Live, water-cooled base under a wafer pedestal in an etch chamber. Datum: axis and underside, in mm.

- Below: an alumina ring, radius 61 to 113, sealed at radius 84, with six insulated fixing holes at radius 72.5.
- Above, at height 40: a pedestal 216 across, sealed at radius 94 and removable from above. Only its rim outside radius 98 is accessible.
- Centre: an 8.5 shaft lifts a four-armed spider by 18. Its arms are 8 wide and 8 thick, with pins at radius 35. A bellows housing, 62 across, seals below at radius 19.5, with four M4 screws at radius 26.
- From below, at radius 53.5: 12 mm tubes for coolant at ±14° and helium at -60°, each with an O-ring of cord 1.78 that seals in its bore, and a 6 mm high-voltage socket with an M8 stud at 0°. The socket reaches through to the pedestal, and an O-ring in the top of the channel cover seals round it. An M8 RF rod enters at radius 52, 180°.
- 1,200 W; water at 4 L/min and 4 bar. No rubber between water and vacuum.
- Little helium volume.
- Air below, vacuum above: π × 84² × 0.101 = 2.2 kN upward.
- 200 a year.

One block must conduct RF, carry off 1,200 W and house the wafer lift. 6061-T6 does all three and can be vacuum brazed. The 216 x 40 mm disc is roughed out oversize and its channel milled; it is brazed to its channel cover, then solution treated and aged. The quench warps it, so faces, seal grooves, bores and threads are finished last.

- **Cooling:** one channel, 11 x 9 mm, runs half round at radius 53.5 mm, all round at 75 mm, and back. At 4 L/min the water warms by 1,200 / (0.067 × 4,180) = 4.3 K. A ledge 3 mm deep takes the brazed cover, so no rubber parts water from vacuum.
- **Lift cavity:** a cross only 1.5 mm larger than the spider all round, to keep the helium volume small. Its floor, 11 mm up, is the spider's lower stop.
- **Helium:** a 5 mm way slants at 45° from the feed into the cavity, passing beneath the channel.
- **Fixing:** six M6 threads from below end 11 mm short of the water. Eight M4 threads and two dowels at radius 103 mm hold the pedestal where a key reaches from above.
- **Tube sockets:** the mouths of the three 12 mm sockets have a smooth 15° lead-in, 13 mm wide and 1.9 mm deep. The O-rings on the tubes stand 12.7 mm across, 0.7 mm more than the bore, so a sharp edge would cut them and water could leak onto live parts.

CAD program (CadQuery, mm):

```python
"""Cathode base."""

from math import cos, radians, sin, tan
import cadquery as cq

Z = cq.Vector(0, 0, 1)
BOTH = (-1, 1)
CATHODE_R = 108
BASE_H = 40
CATHODE_SCREW_R = 72.5
PEDESTAL_SCREW_R = 103
WELL_SCREW_R = 26
COOLANT_R = 53.5
OUTER_COOLANT_R = 75
CHANNEL = 11
FEED_HOLE_D = 7
CHANNEL_H, CHANNEL_COVER_RS, CHANNEL_COVER_T, HELIUM_HOLE_H = 9, (43.5, 85), 3, 18
HELIUM_SLANT_D, HELIUM_SLANT_L, HELIUM_SPOT_D, HELIUM_SPOT_L, HELIUM_AIM_R = 5, 19, 7, 9, 33
FEED_TUBE_D = 12
FEED_SOCKET = 12.5
SEAL_CONE_D, SEAL_CONE_ANGLE = 13, 15  # the mouth is wider than the O-ring on its tube
SOCKET_WAY_D = 6.4
CHUCK_SOCKET_STUD = 7
PIN_R = 35
SPIDER_W = 8
CAVITY_PLAY = 1.5
CAVITY_Z = 11
LIFT_WAY_D = 12
RF_ROD_X = -52
DOWEL = (5, 26)
DOWEL_SEAT = 9
FACE_SEALS = {"Insulator seal": (84, 3.53), "Well seal": (19.5, 1.78), "Pedestal seal": (94, 2.62)}
GROOVE_DEPTH = 0.76
GROOVE_WIDTH = 1.33


def polar(r, angle):
    return r * cos(radians(angle)), r * sin(radians(angle))


def level(z):
    return cq.Workplane("XY", origin=(0, 0, z))


def drill(d, places, depth, z=0):
    """Round holes from the height z; a negative depth goes down."""
    return level(z).pushPoints(places).circle(d / 2).extrude(depth)


def drill_along(d, at, way, depth):
    return cq.Workplane(cq.Plane(origin=at, normal=way)).circle(d / 2).extrude(depth)


def face_groove(name, z, way):
    """The groove of a round seal, cut from the height z up (1) or down (-1)."""
    r, cord = FACE_SEALS[name]
    half = GROOVE_WIDTH * cord / 2
    return level(z).circle(r + half).circle(r - half).extrude(way * GROOVE_DEPTH * cord)


def arc_slot(r, start, end, z):
    """A length of coolant channel with round ends."""
    inner, outer, middle = r - CHANNEL / 2, r + CHANNEL / 2, (start + end) / 2
    return (
        level(z)
        .moveTo(*polar(outer, start))
        .threePointArc(polar(outer, middle), polar(outer, end))
        .tangentArcPoint(polar(inner, end), relative=False)
        .threePointArc(polar(inner, middle), polar(inner, start))
        .tangentArcPoint(polar(outer, start), relative=False)
        .close()
        .extrude(CHANNEL_H)
    )


COOLANT_HOLES = [polar(COOLANT_R, s * 14) for s in BOTH]
HELIUM_HOLE, CHUCK_LEAD = polar(COOLANT_R, -60), (COOLANT_R, 0)
FEEDS = [*COOLANT_HOLES, HELIUM_HOLE]
PEDESTAL_DOWELS = [polar(PEDESTAL_SCREW_R, bearing) for bearing in (30, 150)]
HELIUM_START = cq.Vector(*HELIUM_HOLE, HELIUM_HOLE_H - 3)
HELIUM_ALONG = (Z + (cq.Vector(*polar(HELIUM_AIM_R, -45)) - cq.Vector(*HELIUM_HOLE)).normalized()).normalized()  # from the feed up into an arm of the lift's cavity


def spider_cross(margin, span):
    width = SPIDER_W + 2 * margin
    height = span[1] - span[0]
    arms = [level(span[0]).slot2D(2 * PIN_R + width, width, turn).extrude(height) for turn in (45, 135)]
    return (
        arms[0]
        .union(arms[1])
        .edges("|Z")
        .edges(cq.selectors.BoxSelector((-width, -width, span[0]), (width, width, span[1])))
        .fillet(10 - margin)
    )


def make_cathode_base():
    """The coolant runs half round the inner channel, all round the outer one, and back, under a cover that is brazed in."""
    ledge = BASE_H - CHANNEL_COVER_T
    floor = ledge - CHANNEL_H
    base = cq.Workplane("XY").circle(CATHODE_R).circle(LIFT_WAY_D / 2).extrude(BASE_H)
    base = base.cut(spider_cross(CAVITY_PLAY, (CAVITY_Z, BASE_H)))  # no larger than the spider needs, since the helium fills it
    base = base.cut(level(ledge).circle(CHANNEL_COVER_RS[1]).circle(CHANNEL_COVER_RS[0]).extrude(CHANNEL_COVER_T))

    links = (
        level(floor)
        .polarArray((COOLANT_R + OUTER_COOLANT_R) / 2, 168, 24, 2)
        .rect(OUTER_COOLANT_R - COOLANT_R, CHANNEL - 1)
        .extrude(CHANNEL_H)
    )
    channel = (
        arc_slot(OUTER_COOLANT_R, -168, 168, floor)
        .union(links)
        .union(arc_slot(COOLANT_R, 14, 168, floor))
        .union(arc_slot(COOLANT_R, 192, 346, floor))
    )
    base = base.cut(channel)

    base = base.cut(face_groove("Insulator seal", 0, 1))
    base = base.cut(face_groove("Well seal", 0, 1))
    base = base.cut(face_groove("Pedestal seal", BASE_H, -1))

    base = base.cut(level(0).polarArray(CATHODE_SCREW_R, 30, 360, 6).circle(6 / 2).extrude(17))
    base = base.cut(level(0).polarArray(WELL_SCREW_R, 45, 360, 4).circle(4 / 2).extrude(8))
    base = base.cut(drill(DOWEL[0], PEDESTAL_DOWELS, -(DOWEL_SEAT + 1), BASE_H))
    base = base.cut(level(BASE_H).polarArray(PEDESTAL_SCREW_R, 0, 360, 8).circle(4 / 2).extrude(-14))

    base = base.cut(drill(FEED_HOLE_D, COOLANT_HOLES, ledge))
    helium_hole = (
        cq.Workplane("XZ", origin=(*HELIUM_HOLE, 0))
        .polyline([
            (0, 0),
            (FEED_HOLE_D / 2, 0),
            (FEED_HOLE_D / 2, HELIUM_HOLE_H),
            (0, HELIUM_HOLE_H + FEED_HOLE_D / 2 / tan(radians(140 / 2))),
        ])
        .close()
        .revolve(360, (0, 0), (0, 1))
    )
    base = base.cut(helium_hole)
    base = base.cut(drill_along(HELIUM_SLANT_D, HELIUM_START, HELIUM_ALONG, HELIUM_SLANT_L))
    base = base.cut(drill_along(HELIUM_SPOT_D, HELIUM_START + HELIUM_ALONG * HELIUM_SLANT_L, HELIUM_ALONG, HELIUM_SPOT_L))  # spot face, square to the drill
    base = base.cut(drill(FEED_TUBE_D, FEEDS, FEED_SOCKET))
    cone_l = (SEAL_CONE_D - FEED_TUBE_D) / 2 / tan(radians(SEAL_CONE_ANGLE))
    for at in FEEDS:
        base = base.cut(cq.Solid.makeCone(SEAL_CONE_D / 2, FEED_TUBE_D / 2, cone_l, cq.Vector(*at, 0)))  # smooth lead-in for the O-ring
    base = base.cut(drill(SOCKET_WAY_D, [CHUCK_LEAD], BASE_H))
    base = base.cut(drill(8, [CHUCK_LEAD], CHUCK_SOCKET_STUD + 3))
    base = base.cut(drill(8, [(RF_ROD_X, 0)], 15))
    return base


result = make_cathode_base()
```
